Design the screw that locks a drone's folding arm open. Turned by hand, it pushes a taper into a hardened seat in the frame and so presses the arm against its stop.

z runs along the screw toward the hand, from the inner face of the arm's ear. A bronze bush there has an M12 x 1.5 thread from z = 0 to 12. Beyond it the hole is 18.5 mm wide. The seat is a 30° taper, 11 mm across at z = -1.2 and 6 mm deep, and lies 0.5 mm to one side of the screw's axis. A spring-loaded 4.5 mm ball points at the axis at z = 24; it comes in to a radius of 6.2 mm and gives way by 1.5 mm. The knob has an 8 mm bore, starts at z = 26.5 and takes a 3 mm cross pin 6 mm further out.

The hand gives 2 N·m. Flight pulls sideways with about 0.6 kN and vibrates all the time. Five turns must free the arm. It works wet and dusty, and we need 12,000 a year.

The taper rubs on a hardened seat in the wet, so it needs a steel that resists rust and hardens: stainless 420. It is nearly all round, so it is turned from bar; only the cone is induction hardened, then ground.

The cone has the seat's 30° but is 10 mm across at its base. That is small enough to pass through the M12 x 1.5 bush, so the screw goes in from the hand's side. As the seat lies 0.5 mm off the axis, the cone bears on one flank and wedges the arm sideways. I estimate 1.3 kN from 2 N·m, against 0.6 kN in flight; to be tested.

Five turns draw it back 7.5 mm, and it stands only 7.2 mm proud of the ear.

Behind the thread a 14.4 mm collar has eight flutes, 1 mm deep, for the ball: eight clicks a turn that stop it from working loose. The collar is long enough for the ball to stay on it through all five turns. An 8 mm stem, cross-drilled, takes the knob.

The model, in CadQuery:

```python
"""Lock cone. Hardened cone, M12 x 1.5 thread, fluted collar and the knob's stem."""

import math
import cadquery as cq

EAR_GAP = 1.2
LOCK_THREAD = 12
CONE_D = 10
CONE_H = 6
CONE_ANGLE = 15
INSERT_L = 12
THREAD_START = 1.5
RELIEF = (9.8, 2.65)
COLLAR_D, COLLAR_END, FLUTES, FLUTE_D, FLUTE_DEEP, STEM_D, STEM_L, KNOB_PIN = 14.4, 26.5, 8, 6, 1, 8, 12, (3, 12, 6)  # the pin's diameter, length and place


def tan(degrees):
    return math.tan(math.radians(degrees))


CONE_FLANK = [(CONE_D / 2 - CONE_H * tan(CONE_ANGLE), -EAR_GAP - CONE_H), (CONE_D / 2, -EAR_GAP)]
CONE_FRONT = [*CONE_FLANK, (CONE_D / 2, THREAD_START - 1), (LOCK_THREAD / 2, THREAD_START), (LOCK_THREAD / 2, INSERT_L)]
CONE_STEM = [(STEM_D / 2 - 0.01, COLLAR_END), (STEM_D / 2 - 0.01, COLLAR_END + STEM_L - 0.5), (STEM_D / 2 - 0.51, COLLAR_END + STEM_L)]
COLLAR_START, FLUTE_R = INSERT_L + RELIEF[1], COLLAR_D / 2 - FLUTE_DEEP + FLUTE_D / 2

cone = (
    cq.Workplane("XZ")
    .polyline([
        (0, CONE_FLANK[0][1]), *CONE_FRONT,
        (RELIEF[0] / 2, INSERT_L), (RELIEF[0] / 2, COLLAR_START),
        (COLLAR_D / 2, COLLAR_START), (COLLAR_D / 2, COLLAR_END),
        *CONE_STEM, (0, COLLAR_END + STEM_L),
    ])
    .close()
    .revolve(360, (0, 0), (0, 1))
)
flutes = (
    cq.Workplane("XY", origin=(0, 0, COLLAR_START))
    .polarArray(FLUTE_R, 0, 360, FLUTES)
    .circle(FLUTE_D / 2)
    .extrude(COLLAR_END - COLLAR_START)
)
knob_pin_bore = (
    cq.Workplane("YZ", origin=(0, 0, COLLAR_END + KNOB_PIN[2]))
    .circle(KNOB_PIN[0] / 2)
    .extrude(STEM_D / 2 + 1, both=True)
)

result = cone.cut(flutes).cut(knob_pin_bore)
```
